All the wired units in the middle of a small aircraft's foam body stand on this one piece, so that the upper body lifts off without unplugging; it is glued down on a 99 x 69 mm foam floor with two 7.1 mm locating holes, 8 deep, at (-36.5, -25) and (41, -25) from the centre (x across, y aft, heights from the floor, in mm). It carries a power board at height 5 with M3 holes at (2, -27.5), (32.5, -17.5), (2, 29.5) and (26, 29.5), a 36 mm square autopilot at (-27, 13) on soft pads 5 thick, a taped radio 26 x 18 at (-17, -21), and a USB board at height 34.6 with screws at (-36.5, -12.5) and (-36.5, -25.5). A plug is pushed into the power board at (41, -21) with about 40 N, two 3 mm battery leads pass at (42, -41) and heights 19 and 22, where the floor runs on forward, and 300 are needed a year.

Posts, fences and a clip of different heights on one thin plate suit powder printing in PA12, which needs no tool. The plate is 97 x 68 x 2 mm. Two hollow pegs, 7 mm across, fix its place, so port and plug line up with the upper body.

Four 8 mm bosses with melted-in inserts hold the power board. A separate 5 mm post stands under the outer edge of the plug's socket and shares the push with the nearest boss: even all 40 N on its 20 mm² would be only 2 MPa.

The USB board stands on two 7 mm posts, joined by a 2 mm web against fore-and-aft pushes on the cable. Sideways the posts bend alone: 20 N at the socket's mouth, 40 mm above the plate, gives about 12 MPa, a quarter of what PA12 bears. Their screw holes are drilled after printing.

The autopilot must float, so nothing screws it down. Corner fences stand 1 mm clear of it and catch it only in a crash. A forward tab carries a clip whose 2.8 mm slot grips both battery leads, so a light tug along them does not reach the solder. The slot is open on top and squeezes them by only 0.2 mm, so an upward pull draws them out: lift the battery's plugs by their housings, not by the leads. Two openings in the plate save about 3 g.

The model, in CadQuery:

```python
"""Avionics tray. Carries all that is wired in the pod's middle, so that the deck lifts off free"""

import math
import cadquery as cq

BASE = (True, True, False)
INSERT_D = 4
LEAD_CLIP_AT = (42, 87)
LEAD_CLIP = (7, 4)
LEAD_CLIP_Z = 46
POWER_LEAD = 3
FLOOR_Z, TRAY_T = 21, 2
PORT_AT = (-36.5, 106)
PORT_Z = 61.3
USB_AT = 3
USB_SCREWS = 13
USB_DROP = 4.5
USB_BOARD_T, PORT_POST_D, PORT_PILOT = 1.2, 7, (1.8, 7)
ARM_AT = (41, 107)
AVIONICS_Y = 128
AVIONICS_TRAY = (97, 68)
TRAY_PEGS = [(PORT_AT[0], 103), (ARM_AT[0], 103)]
TRAY_PEG_D = 7
TRAY_PEG_LONG = 7
PCB_T, BOSS_D, BOSS_HIGH = 1.6, 8, 5
BOARD_AT = (23, 129)
BOARD_HOLES = [(-21, -28.5), (9.5, -18.5), (-21, 28.5), (3, 28.5)]
BOARD_REST = (22.5, -22)
PILOT_AT = (-27, 141)
PILOT = 36
DAMPER = (8, 8, 5)
FENCE_GAP = 1
FENCE_T = 1.5
FENCE_LONG = 8
TRAY_TOP = FLOOR_Z + TRAY_T
PILOT_Z = TRAY_TOP + DAMPER[2]
POWER_SCREWS = [(BOARD_AT[0] + x, BOARD_AT[1] + y) for x, y in BOARD_HOLES]
PORT_SCREWS = [(PORT_AT[0], PORT_AT[1] + USB_AT + k * USB_SCREWS / 2) for k in (-1, 1)]
PORT_POST_Z = PORT_Z - USB_DROP - USB_BOARD_T


def tan(degrees):
    return math.tan(math.radians(degrees))


def drilled(at, across, deep):
    """A blind hole with its drill point, along z of the place."""
    points = [(0, -1), (across / 2, -1), (across / 2, deep), (0, deep + across / 2 / tan(59))]
    return cq.Workplane("XZ").polyline(points).close().revolve(360, (0, 0), (0, 1)).val().moved(at)


def on_tray(x, y, z=FLOOR_Z):
    return x, y - AVIONICS_Y, z - FLOOR_Z


def rounded(at, width, length, high, radius):
    """A plate with rounded corners, standing on the place."""
    return cq.Workplane("XY", origin=at).rect(width, length).extrude(high).edges("|Z").fillet(radius)


def pins(places, across, high):
    return cq.Workplane("XY").pushPoints([on_tray(*p) for p in places]).circle(across / 2).extrude(high)


body = (
    rounded((0, 0, 0), *AVIONICS_TRAY, TRAY_T, 3)
    .union(rounded(on_tray(LEAD_CLIP_AT[0], LEAD_CLIP_AT[1] + 5), LEAD_CLIP[0] + 5, LEAD_CLIP[1] + 10, TRAY_T, 2))
    .cut(rounded(on_tray(*PILOT_AT), 18, 18, TRAY_T, 4))
    .cut(rounded(on_tray(BOARD_AT[0], BOARD_AT[1] + 5), 40, 32, TRAY_T, 4))
)

# pegs that locate it in the belly
body = (
    body.union(pins(TRAY_PEGS, TRAY_PEG_D, -TRAY_PEG_LONG))
    .cut(pins(TRAY_PEGS, TRAY_PEG_D - 2.4, -TRAY_PEG_LONG))
    .faces("<Z")
    .edges(cq.selectors.RadiusNthSelector(1))
    .chamfer(0.5)
)

body = body.union(pins(POWER_SCREWS, BOSS_D, BOSS_HIGH)).cut(pins(POWER_SCREWS, INSERT_D, BOSS_HIGH))

# under the arming socket
body = body.union(pins([(BOARD_AT[0] + BOARD_REST[0], BOARD_AT[1] + BOARD_REST[1])], 5, BOSS_HIGH))

# the autopilot's fences
fence = PILOT + 2 * FENCE_GAP
fence_high = PILOT_Z + PCB_T + 1 - FLOOR_Z
fence_open = fence - 2 * FENCE_LONG
pilot = cq.Workplane("XY", origin=on_tray(*PILOT_AT))
fences = (
    rounded(on_tray(*PILOT_AT), fence + 2 * FENCE_T, fence + 2 * FENCE_T, fence_high, 3 + FENCE_T)
    .cut(rounded(on_tray(*PILOT_AT), fence, fence, fence_high, 3))
    .cut(pilot.box(2 * fence, fence_open, fence_high, centered=BASE))
    .cut(pilot.box(fence_open, 2 * fence, fence_high, centered=BASE))
)
body = body.union(fences)

# the port's posts, and the web between them
web = cq.Workplane("XY", origin=on_tray(PORT_AT[0], PORT_AT[1] + USB_AT)).box(2, USB_SCREWS, 24, centered=BASE)
body = body.union(web).union(pins(PORT_SCREWS, PORT_POST_D, PORT_POST_Z - FLOOR_Z))
for p in PORT_SCREWS:
    body = body.cut(drilled(cq.Location(on_tray(*p, PORT_POST_Z), (1, 0, 0), 180), *PORT_PILOT))

# the clip that grips both battery leads
clip = cq.Workplane("XY", origin=on_tray(*LEAD_CLIP_AT)).box(*LEAD_CLIP, LEAD_CLIP_Z - FLOOR_Z, centered=BASE)
leads = cq.Workplane("XZ", origin=on_tray(*LEAD_CLIP_AT, LEAD_CLIP_Z))
body = (
    body.union(clip)
    .cut(leads.slot2D(5 * POWER_LEAD, POWER_LEAD - 0.2, 90).extrude(LEAD_CLIP[1], both=True))
    .cut(leads.polygon(4, POWER_LEAD * math.sqrt(2)).extrude(LEAD_CLIP[1], both=True))
)

result = body
```
